Four of these bars form the bottom frame of a dust and noise hood round a vibrating parts bowl. There are two hoods in each machine, so 80 bars a year.

Requirements:
- Fit between corner posts 540 mm apart. The posts are 30 mm square, with 6.2 mm T-slots for M6 button heads, and holes for a key.
- Stand on a 10 mm steel plate that can be tapped, and hold the hood down against the bowl's shaking.
- Take the lower edge of a 6 mm plastic panel along the top, 9.5 mm deep. The panel drops in from above after the bar is fixed, and nothing may stand in its way.
- Keep to the posts' 30 mm width.

The panel wants a groove along the whole top, so I use 30 x 30 mm T-slotted profile in 6063, sawn to 540 mm and anodised. Its slot is 9.5 mm deep with a 6.2 mm mouth, which fits the 6 mm panel. M6 threads in both ends take the button screws that slide into the posts.

The hold-down screws are the awkward point, as they lie under the panel. I use two M3 screws, 190 mm either side of the middle. Their counterbores are 18.5 mm deep, so the heads lie well below the slot's floor. Each head bears on 2 mm of metal above the bottom slot.

M3 also keeps the counterbore to 6.5 mm, hardly wider than the slot's mouth. An M4 head needs 8 mm and would cut into the lips that guide the panel. As the plate shakes, the screws need thread locker.

A bar that is only sawn could be fixed neither to the posts nor to the plate. So each end has an M6 thread 15.5 mm deep in the profile's 5 mm core. The two hold-down holes are 3.4 mm right through from the top, with their 6.5 mm counterbores 18.5 mm deep.

CAD program (build123d, mm):

```python
"""Hood sill, drawn upright: its length runs along z from the middle, and its top faces +x."""

from collections import defaultdict, namedtuple
from build123d import *

Size = namedtuple("Size", "x y z")  # a piece's envelope, centred on its origin
Slot = namedtuple("Slot", "cell mouth lip wide flank floor deep core corner screw")  # a T-slot profile series
DrilledHole = namedtuple("DrilledHole", "d at way depth through sink sink_depth pilot pilot_depth", defaults=[False, 0, 0, 0, 0])  # at: its mouth
CUT = Mode.SUBTRACT
SLOT_30 = Slot(30, 6.2, 2.5, 15, 5.5, 7, 9.5, 5, 3.6, 6)
PROFILE_EDGE, PROFILE_VOID = 1.5, 14
HOOD_SILL = Size(30, 30, 540)
HOOD_SCREW_INSET = 80  # from the bar's ends to the hold-down screws


def revolved(points):
    """The solid that (radius, z) points sweep about z."""
    return Solid.revolve(Face(Wire.make_polygon([(r, 0, z) for r, z in points])), 360, Axis.Z)


def profile_section(size, slot, rounded=False):
    """A T-slot profile of one or more cells; a rounded one has its quarter round toward +x +y and two slots."""
    half = [(slot.mouth / 2, 0), (slot.mouth / 2, -slot.lip), (slot.wide / 2, -slot.lip), (slot.wide / 2, -slot.flank), (slot.floor / 2, -slot.deep)]
    tee = [(-u, v) for u, v in half] + half[::-1]
    nx, ny = round(size.x / slot.cell), round(size.y / slot.cell)
    with BuildSketch() as section:
        Rectangle(size.x, size.y)
        corners = section.vertices().sort_by(lambda v: v.X + v.Y)
        fillet(corners[:3], PROFILE_EDGE)
        fillet(section.vertices().sort_by(lambda v: v.X + v.Y)[-1], 0.75 * slot.cell if rounded else PROFILE_EDGE)
        for angle in (90, 180) if rounded else (0, 90, 180, 270):
            count, out = (nx, size.y / 2) if angle % 180 == 0 else (ny, size.x / 2)
            with Locations(*[Rot(0, 0, angle) * Pos((k - (count - 1) / 2) * slot.cell, out) for k in range(count)]):
                Polygon(*tee, align=None, mode=CUT)
        with GridLocations(slot.cell, slot.cell, nx, ny):
            Circle(slot.core / 2, mode=CUT)
        if not rounded:
            with GridLocations(size.x - 1.8 * slot.corner, size.y - 1.8 * slot.corner, 2, 2):
                Rectangle(slot.corner, slot.corner, mode=CUT)
        if ny > 1:
            Rectangle(size.x - 2 * slot.lip, PROFILE_VOID, mode=CUT)
        if nx > 1:
            for side in (-1, 1):
                with Locations((0, side * (size.y / 4 + slot.lip))):
                    Rectangle(PROFILE_VOID, size.y / 2 - PROFILE_VOID, mode=CUT)
    return section.sketch


def screw_holes(piece):
    """Cuts the holes that HOLES lists for this piece."""
    tools = []
    for hole in HOLES[piece].values():
        r, deep = hole.d / 2, hole.depth
        if hole.sink:
            outline = [(hole.sink / 2, 0), (hole.sink / 2, hole.sink_depth), (r, hole.sink_depth), (r, deep), (0, deep)]
        elif hole.through:
            outline = [(r, 0), (r, deep), (0, deep)]
        else:
            core, drilled = hole.pilot / 2, hole.pilot_depth
            outline = [(r, 0), (r, deep), (core, deep), (core, drilled), (0, drilled + 0.6 * core)]
        tools.append(Plane(hole.at, z_dir=hole.way) * revolved([(0, 0), *outline]))
    if tools:
        add(tools, mode=CUT)


HOLES = defaultdict(dict)
for end in (-1, 1):
    # M6 in the core, for the button screw that slides into the post
    HOLES["Hood sill"]["end thread", end] = DrilledHole(SLOT_30.screw, (0, 0, end * HOOD_SILL.z / 2), (0, 0, -end), 15.5,
        pilot=SLOT_30.core, pilot_depth=17.5)
    # M3 into the plate; its head bears on 2 mm of metal above the bottom slot
    HOLES["Hood sill"]["hold-down", end] = DrilledHole(3.4, (HOOD_SILL.x / 2, 0, end * (HOOD_SILL.z / 2 - HOOD_SCREW_INSET)), (-1, 0, 0),
        HOOD_SILL.x, True, 6.5, SLOT_30.cell - SLOT_30.deep - 2)

with BuildPart() as piece:
    extrude(profile_section(HOOD_SILL, SLOT_30), amount=HOOD_SILL.z / 2, both=True)
    screw_holes("Hood sill")

result = piece.part
```
